Closes the underside of a robot's cast aluminium foot, and comes off when the wiring inside needs attention.

Datum: centre of the recess that it lies in, all in mm.

- The recess is 197 across and 6 deep. The pedestal's top closes it off below.
- Six M3 cap screws on a 187 circle, at 0°, 60° and so on, with heads 3 high.
- A soft foam ring, 174.6 to 181 across, pushes it away from the foot with about 36 N.
- A breathing membrane, 19 across, is stuck to its inner face at x = -40 and needs an open hole under its middle.
- Splashed water reaches the outer face.
- Yearly need: 2,000.

The plate carries only the foam's push, 36 N or 6 N a screw, so it can be thin. The depth matters more: of the 6 mm in the recess, the screw heads take 3. A sheet of 1.5 mm leaves 1.5 mm between heads and pedestal.

It is a flat disc with seven holes, so I have it laser cut, which needs no tool. 5052-H32 resists wet halls without a coating and doesn't form a corrosion couple with the aluminium foot, as bare steel would.

The disc is 196 across, half a millimetre clear of the recess all round. The screw holes are 3.4 mm and lie outside the foam ring, so water that creeps along a thread still meets the seal. The vent hole is 8 mm, which leaves a 5.5 mm wide rim for the membrane's adhesive.

The part in CadQuery (millimetres):

```python
"""Floor plate."""

import cadquery as cq

CLEAR = {2.5: 2.9, 3: 3.4, 4: 4.5, 5: 5.5, 6: 6.6}
BOLTS = 6
VENT_HOLE = 8
VENT_AT = (-40, 0)
FLOOR_D = 197
FLOOR_T = 1.5
FLOOR_PLAY = 1
FLOOR_PCD = 187

plate = (
    cq.Workplane("XY")
    .circle((FLOOR_D - FLOOR_PLAY) / 2)
    .polarArray(FLOOR_PCD / 2, 0, 360, BOLTS)
    .circle(CLEAR[3] / 2)
    .pushPoints([VENT_AT])
    .circle(VENT_HOLE / 2)
    .extrude(FLOOR_T)
)

result = plate
```
